An idler wheel at the front of a farm carrier's rubber track supports one half of the belt and guides the lugs along its middle. Distances run outward along the axle from the guiding plane, 3 mm beside the lugs. Two 6205 bearings (25 x 52 x 15) stand at 9 to 24 and 36 to 51 mm, shaft seals 35 x 52 x 7 at 1 to 8 and 52 to 59, and under the belt's outer half the axle ends at 79. Under its inner half, where the same wheel serves, the axle is 40 mm thick from 62 on and runs into the carrier's body. The belt's inner face runs at 90 mm radius and reaches out to 93.5 mm; the lugs are 22 mm high. A sprocket of 87 mm radius turns on a parallel axis 168.4 mm away and reaches out to 31 mm. The wheel may have to carry 3.0 kN alone, at about 110 rpm in mud. Yearly need: 480.

A plain 90 mm drum would foul the sprocket, since 90 + 87 is more than 168.4. So the wheel is stepped. For the first 34 mm it is a skirt of 77 mm radius, which clears the sprocket by 4.4 mm and still puts a face 6 mm high beside the lugs to guide them. From there to 81 mm the full rim carries the belt and, on the outer wheels, shields the axle's end.

A 5 mm web joins rim, skirt and hub where the step is. The mould parts there, and every cast wall leans 1.5 degrees away from it. Ductile iron takes stones and knocks. The casting finishes at about 3.4 kg, where solid bar would start at 16.

The hub's 52 mm seats are bored 0.025 under size to grip the outer rings, with a 12 mm rib between them. The belt's load lies outside both bearings, so the outer one sees 3.0 x 41 / 27 = 4.6 kN, against a static rating of about 7.8.

The model, in build123d:

```python
"""Front drum."""

import math
from build123d import *

GUIDE_X = 19  # from the track's middle to the faces that guide its lugs, at every wheel
FRONT_R = 90
FRONT_RIM = 7
SKIRT_R, SKIRT_L = 77, 34  # the front drums are stepped down beside the lugs, where the sprocket's rims pass
WHEEL_FACE = 100  # outer faces of drums and rollers, from the track's middle
DRUM_WEB, DRUM_HUB_D, DRUM_HUB_L, DRUM_SEAT, DRUM_RIB = 5, 65, 60, 9, 12  # a rib keeps the two bearings apart
DRAFT, CAST_FILLET = 1.5, 3
BEARING_6205 = (25, 52, 15)
WHEEL_GRIP = 0.025
CUT = Mode.SUBTRACT
DRUM_W = WHEEL_FACE - GUIDE_X
DRUM_BEARING_Z = (DRUM_SEAT, DRUM_SEAT + BEARING_6205[2] + DRUM_RIB)


def outline(points):
    """A polygon through (x, y), or (x, y, corner radius)."""
    with BuildSketch() as sketch:
        with BuildLine():
            Polyline(*[p[:2] for p in points], close=True)
        make_face()
        for x, y, r in (p for p in points if len(p) == 3):
            fillet(sketch.vertices().sort_by_distance((x, y, 0))[0], r)
    return sketch.sketch


def chamfered(profile):
    """A turned profile of (diameter, z) with its chamfers, given as (diameter, z, size), drawn out."""
    points = []
    for k, (d, z, *size) in enumerate(profile):
        for d2, z2, *_ in (profile[k - 1], profile[(k + 1) % len(profile)]) if size else ():
            share = size[0] / math.hypot((d2 - d) / 2, z2 - z)
            points.append((d + (d2 - d) * share, z + (z2 - z) * share))
        points += [] if size else [(d, z)]
    return points


def half_section(profile):
    return Plane.XZ * outline([(d / 2, z) for d, z in chamfered(profile)])


def lean(height):
    """What the draft adds to a cast wall's radius over that height."""
    return height * math.tan(math.radians(DRAFT))


DRUM_BORE = BEARING_6205[1] - 8


def front_drum_section(stock=0):
    """The rim stands on one side of its web, and the skirt that guides the lugs on the other."""
    mouth, hub, bore, skirt, web = FRONT_R - FRONT_RIM, DRUM_HUB_D / 2, DRUM_BORE / 2 - stock, SKIRT_R - FRONT_RIM, SKIRT_L + DRUM_WEB
    waist = [(bore - lean(SKIRT_L), SKIRT_L)] * bool(stock)
    return outline([(bore, -stock), (hub - lean(stock), -stock), (hub + lean(SKIRT_L), SKIRT_L, CAST_FILLET), (skirt - lean(SKIRT_L), SKIRT_L, CAST_FILLET), (skirt + lean(stock), -stock),
                    (SKIRT_R - lean(SKIRT_L + stock), -stock), (SKIRT_R, SKIRT_L, CAST_FILLET), (FRONT_R + stock + lean(DRUM_W - SKIRT_L) * bool(stock), SKIRT_L), (FRONT_R + stock, DRUM_W + stock),
                    (mouth + lean(stock), DRUM_W + stock), (mouth - lean(DRUM_W - web), web, CAST_FILLET), (hub + lean(DRUM_HUB_L - web), web, CAST_FILLET), (hub, DRUM_HUB_L), (bore, DRUM_HUB_L), *waist])


def seat_profile(d, mouth, shoulder, bore):
    """The bore that grips an outer ring and a seal, from its mouth to the smaller bore behind its shoulder."""
    return [(d + 1.4, mouth), (d - WHEEL_GRIP, mouth + math.copysign(0.7, shoulder - mouth)), (d - WHEEL_GRIP, shoulder), (bore, shoulder)]


DRUM_INSIDE = seat_profile(BEARING_6205[1], DRUM_HUB_L, DRUM_BEARING_Z[1], DRUM_BORE) + seat_profile(BEARING_6205[1], 0, DRUM_BEARING_Z[1] - DRUM_RIB, DRUM_BORE)[::-1]
section = front_drum_section()
r = FRONT_R

with BuildPart() as wheel:
    revolve(Plane.XZ * section, Axis.Z)
    chamfer(wheel.edges().filter_by(GeomType.CIRCLE).filter_by(lambda e: abs(e.radius - r) < 0.01), 1)
    revolve(half_section([(0, DRUM_HUB_L), *DRUM_INSIDE, (0, 0)]), Axis.Z, mode=CUT)

result = wheel.part
```
